A belt drives the reducer that bends a robot's wrist. Design the driven pulley.

- Belt: HTD 3M, 9 mm wide. The motor's pulley has 34 teeth and a flange on its outer side only; the belt must not run off inwards.
- Ratio: 40:34, slowing down.
- Reducer shaft: Ø20, ground 0.03 mm under size, with a 7 mm bore. It stands 3 mm out of the reducer's back and has four M3 threads in its end, on a 13.5 mm circle.
- Duty: up to 5,100 rpm, 1.2 N m at peak, reversing in every cycle.
- Room: 14.5 mm from the shaft's end to a plastic cover, 70 mm across.
- Low inertia is wanted.
- 500 a year, in a dry, closed space.

Forty teeth of 3 mm pitch give the ratio and a tip diameter of 37.4 mm. Low inertia at 5,100 rpm speaks for aluminium, so it is turned from 6061-T6 bar. The teeth are then milled in the same set-up as the screw holes, and anodising hardens them against belt wear.

The toothed face is 10.5 mm wide for the 9 mm belt. One flange, Ø42 and 3 mm thick, stands on the inner side. The motor pulley's outer flange guards the other side.

A recess slips 2 mm over the shaft's end and centres the pulley, with 1 mm left to the reducer. Four M3 screws at 2 kN hold 4 × 2,000 × 0.15 × 6.75 mm = 8 N m by friction, so there is no key to work loose in reversing.

Their heads lie in a 3.5 mm deep sink. The pulley ends 11.5 mm beyond the shaft, 3 mm short of the cover.

The part in CadQuery (millimetres):

```python
"""J5 pulley."""

import math
import cadquery as cq

LEAD = 0.5
CLEARANCE = {3: 3.4, 4: 4.5, 5: 5.5, 6: 6.6, 8: 9, 10: 11}
HOLLOW, SHAFT = 7, 20  # J5 passes no leads, and the seals of a slim input shaft drag less
PITCH, CORD, GROOVE, DEPTH, EDGE, FACE = 3, 0.38, 1.984, 1.25, 0.28, 10.5
TEETH, RIM, FLANGE = 40, 42, 3
PULLEY_SEAT, PULLEY_SINK = 2, 3.5  # over the input shaft's end; for the screw heads

tip = round(TEETH * PITCH / math.pi - 2 * CORD, 2) / 2


def tooth_gap():
    """Centres of the round root of an HTD gap, which opens along +x, and of the radius at one of its two edges."""
    root, edge, apart = tip - DEPTH + GROOVE / 2, tip - EDGE + 0.02, GROOVE / 2 + EDGE
    x = (root**2 + edge**2 - apart**2) / (2 * root)
    return cq.Vector(root, 0), cq.Vector(x, math.sqrt(edge**2 - x**2))


def grooves(level):
    """The tooth gaps of an HTD pulley: a round root that flares into rounded tips."""
    root, edge = tooth_gap()
    inward, outward = (root - edge).normalized(), edge.normalized()
    flank, crest, air = edge + inward * EDGE, edge + outward * EDGE, edge + outward * GROOVE
    middle = edge + (inward + outward).normalized() * EDGE
    gap = (
        cq.Workplane("XY", origin=(0, 0, level))
        .moveTo(air.x, -air.y)
        .lineTo(crest.x, -crest.y)
        .threePointArc((middle.x, -middle.y), (flank.x, -flank.y))
        .threePointArc((root.x - GROOVE / 2, 0), (flank.x, flank.y))
        .threePointArc((middle.x, middle.y), (crest.x, crest.y))
        .lineTo(air.x, air.y)
        .close()
        .extrude(FACE)
        .val()
    )
    return cq.Workplane("XY").polarArray(0, 0, 360, TEETH).eachpoint(lambda place: gap.moved(place), True)


# z = 0 is the end of the reducer's input shaft.
start = FLANGE - PULLEY_SEAT
end, sink = start + FACE, SHAFT / 2 - 0.25
level = end - PULLEY_SINK

wheel = (
    cq.Workplane("XZ")
    .polyline([
        (HOLLOW / 2, 0),
        (SHAFT / 2, 0),
        (SHAFT / 2, -PULLEY_SEAT + 0.3),
        (SHAFT / 2 + 0.3, -PULLEY_SEAT),
        (RIM / 2 - LEAD, -PULLEY_SEAT),
        (RIM / 2, -PULLEY_SEAT + LEAD),
        (RIM / 2, start - LEAD),
        (RIM / 2 - LEAD, start),
        (tip, start),
        (tip, end),
        (sink, end),
        (sink, level),
        (HOLLOW / 2, level),
    ])
    .close()
    .revolve(360, (0, 0, 0), (0, 1, 0))
)
wheel = wheel.cut(grooves(start))

shaft_bolts = (
    cq.Workplane("XY")
    .polarArray((HOLLOW + SHAFT) / 4, 45, 360, 4)
    .circle(CLEARANCE[3] / 2)
    .extrude(level)
)

result = wheel.cut(shaft_bolts)
```
